Three of these per fan, 1.5 million a year, bring the current from a circuit board to the motor's coils, up to 0.4 A. Measured from the steel core's end face, each is held in a nylon guard that ends at 2.05 mm, passes a 1.2 mm hole in a board lying from 4 to 4.8 mm, and must stay clear of the fan's base at 7.8 mm. Before the board goes on, coil wire of 0.07 mm is wrapped round the free tip and dip-soldered; the wrapped tip then has to pass through the hole and be soldered there. The pin must not touch the core.

A round pin is enough, cut from brass wire of a stock size and plated with tin over nickel so that it takes solder twice.

The hole sets the diameter. At 0.8 mm the pin with one layer of wire measures 0.94 mm, which leaves 0.13 mm all round for the tinning. Its 0.5 mm² carries 0.4 A at 0.8 A/mm².

The length is 5.9 mm, standing from 0.6 to 6.5 mm. The lower end keeps 0.6 mm of nylon between it and the core and leaves 1.45 mm gripped in the guard. The tip reaches 1.7 mm past the board, enough for the wrap, and stops 1.3 mm short of the base. Both ends have a 0.1 mm chamfer, so the pin enters mould and board easily and either end can go first.

The model, in CadQuery:

```python
"""Terminal pin."""

import cadquery as cq

PIN_D = 0.8
PIN_L = 5.9
PIN_CHAMFER = 0.1

result = (
    cq.Workplane("XY")
    .circle(PIN_D / 2)
    .extrude(PIN_L)
    .edges("%CIRCLE")
    .chamfer(PIN_CHAMFER)
)
```
